This part lays molten, abrasive filled nylon at 270 °C in layers of 0.125 and 0.25 mm, and is a wear part that users change from below with a socket. Measured up from the print plane, on a vertical axis, a thin shield with a 12 mm hole lies at 2.5 mm, the heater block, tapped M6, begins at 5.5 mm, and the heat break's lower face, with a 2 mm bore, stands at 11.5 mm inside the block, where the joint must not leak. If the tip snags on a print, the drive can push it sideways with 125 N; production is 600 machines a year with one each.

Filled nylon wears soft metals, and the nozzle works at 270 °C. H13 is a hot-work tool steel that keeps its hardness at that heat, so the nozzle is turned from it and hardened.

The joint seals on the heat break, not on the block. The hexagon therefore ends at 5 mm, 0.5 mm short of the block, and the upper face meets the heat break first. A 4.6 mm neck gives the thread a clean run-out; there a snag causes 125 × 6.5 / 9.2 = 88 MPa, which is little for this steel.

The 7 mm hexagon is 8.1 mm over its corners, which leaves about 2 mm all round in the shield's hole for a thin socket.

Inside, a 2 mm bore continues the heat break's and closes in a short cone to an outlet of 0.4 mm, 1 mm long. The tip's 1.2 mm flat presses each bead level.

CAD program (OpenSCAD, mm):

```openscad
// Plastic nozzle.

$fn = 96;

NOZZLE_HEX = [7, 2, 5];  // across flats, from, to
BREAK_Z = 11.5;
HOT_THREAD = 6;
THREAD_LEAD = 0.6;
MELT_BORE = 2;
NOZZLE_NECK = [4.6, 6.5];  // diameter, to

eps = 0.01;

flats = NOZZLE_HEX[0];
low = NOZZLE_HEX[1];
high = NOZZLE_HEX[2];
neck = NOZZLE_NECK[0];
start = NOZZLE_NECK[1];
cone = 5;

tip = [1.2, 0];
bore = [[0.4, -eps], [0.4, 1], [MELT_BORE, 1.5], [MELT_BORE, BREAK_Z + eps]];

module hexagon(flats) {
    circle(d = flats / cos(30), $fn = 6);
}

// Revolves a half section of [diameter, z] points about z.
module turned(profile) {
    rotate_extrude()
        polygon([for (p = profile) [p[0] / 2, p[1]]]);
}

difference() {
    union() {
        turned([
            [0, 0], tip, [cone, low], [cone, high], [neck, high], [neck, start],
            [HOT_THREAD, start], [HOT_THREAD, BREAK_Z - THREAD_LEAD],
            [HOT_THREAD - 2 * THREAD_LEAD, BREAK_Z], [0, BREAK_Z]
        ]);
        translate([0, 0, low])
            linear_extrude(high - low)
                hexagon(flats);
    }
    turned(concat([[0, -eps]], bore, [[0, BREAK_Z + eps]]));
}
```
